A toothed belt, 10 wide, needs a roller on its smooth back. The roller turns on a fixed ASA journal in pool water, with no grease. A machine has four, which makes 12,000 a year.

Zero is midway between two belt lanes, whose centres lie 6.2 either side of it. A given roller meets only one belt, but it may be in either lane, and we want a single part.

The journal runs from -14 to 17.7. It is 20.0 across at the first end and tapers to 19.4. A hexagon's face at -14 and a fixed rib at 18 keep the roller in place. The belt's back passes 14 from the journal's axis and turns through 41°. It moves at up to 0.17 m/s, and its pull peaks at 154 N.

Load first: 2 × 154 N × sin 20.6° is 108 N on the journal. Spread over 10 of belt width that is 108 / (20 × 10) = 0.5 MPa, at 0.11 m/s in the bore. Acetal bears this wet and without grease, so a plain sleeve does and no ball bearing has to survive the water.

The sleeve is 31.5 long, from -13.8 to 17.7. It covers both lanes, which makes one part fit everywhere, and leaves 0.2 and 0.3 at its ends.

The bore tapers with the journal, from 20.3 to about 19.7, so the play stays near 0.13 a side along its length. The same taper lets one core pin form the whole bore. The wall is about 4 thick.

Outside, the radius is 14 in the middle and falls by 0.13 to 0.18 toward the ends. This crown gives the mould its draft to both sides of the parting line. At the first end, the bore's mouth and the rim are eased.

The model, in CadQuery:

```python
"""Tension roller. A slightly crowned sleeve that presses on the back of one belt; its bore follows the journal's draft."""

import math
import cadquery as cq

FINE = math.tan(math.radians(0.55))  # draft in bores, on ribs and on seats
LANE_X, LANE_W, RIB_W = 211, 10.6, 1.8
MID_X = LANE_X + LANE_W + RIB_W / 2
IDLER_R = 14
ECCENTRIC_D = 20
ECCENTRIC_X = 208.5
POST_BOSS_X = 204.5
POST_END = 2 * MID_X - POST_BOSS_X


def turned(profile):
    """A profile of (along, radius) revolved about x."""
    return cq.Workplane("XY").polyline(profile).close().revolve(360, (0, 0, 0), (1, 0, 0))


x0, x1, bore = ECCENTRIC_X + 0.2 - MID_X, POST_END - 0.3 - MID_X, ECCENTRIC_D / 2 + 0.13
roller = turned([
    (x0, bore + 0.5),
    (x0, IDLER_R - 0.7),
    (x0 + 1, IDLER_R - 0.13),
    (0, IDLER_R),
    (x1, IDLER_R - 0.18),
    (x1, bore - FINE * (x1 - x0)),
    (x0 + 0.5, bore),
])

result = roller
```
